To hold its trim, a pool robot needs a weight low down on each side, 1.3 N under water apiece. Each stands on the chassis floor, which is 3 mm thick and has two 4.6 mm holes, 44 mm apart along the robot, open from below for M4 screws 10 mm long.

From the midpoint of the holes there is room for 8 mm toward the robot's middle and 8.8 mm outward, where a clip of the side cover reaches in just above the floor, 33 mm ahead and at least 33 mm behind, and 35 mm up. The hull floods with chlorinated or salted water, and the robot may be set down hard. Two per robot make 40,000 a year.

The room is small, so the weight has to be dense, and it stands bare in salt water. Stainless steel 316 does both without a coating that could chip.

Standard flat bar of 15 × 20 mm fits the width when it stands on its narrow side. A length of 64 mm gives 18.9 cm³ after drilling, or 0.15 kg. Less the water that it displaces, that is 1.3 N. Sawing to length and drilling is all the shaping it needs, and no tool has to be paid for but a drill jig.

Two M4 threads, 44 mm apart, enter from below, so the screw heads stay reachable from outside. The screw is 10 mm long and passes 3 mm of floor, so 7 mm engages in a thread of 9 mm and cannot bottom. The holes are drilled 3 mm deeper than the thread, for the tap. The bar is tumbled to take off the saw's burrs, then passivated.

CAD program (CadQuery, mm):

```python
"""Ballast. A length of flat bar, tapped M4 from below."""

import cadquery as cq

BALLAST_W = 15
BALLAST_H = 20
BALLAST_L = 64
BALLAST_PITCH = 44
BALLAST_THREAD_L = 9

BALLAST_HOLE_Y, BALLAST_DRILL_D, BALLAST_DRILL_L = (-BALLAST_PITCH / 2, BALLAST_PITCH / 2), 3.3, BALLAST_THREAD_L + 3

holes = [(0, y) for y in BALLAST_HOLE_Y]

bar = (
    cq.Workplane("XY")
    .box(BALLAST_W, BALLAST_L, BALLAST_H, centered=(True, True, False))
    .pushPoints(holes)
    .circle(4 / 2)
    .cutBlind(BALLAST_THREAD_L)
    .pushPoints(holes)
    .circle(BALLAST_DRILL_D / 2)
    .cutBlind(BALLAST_DRILL_L)
)

result = bar
```
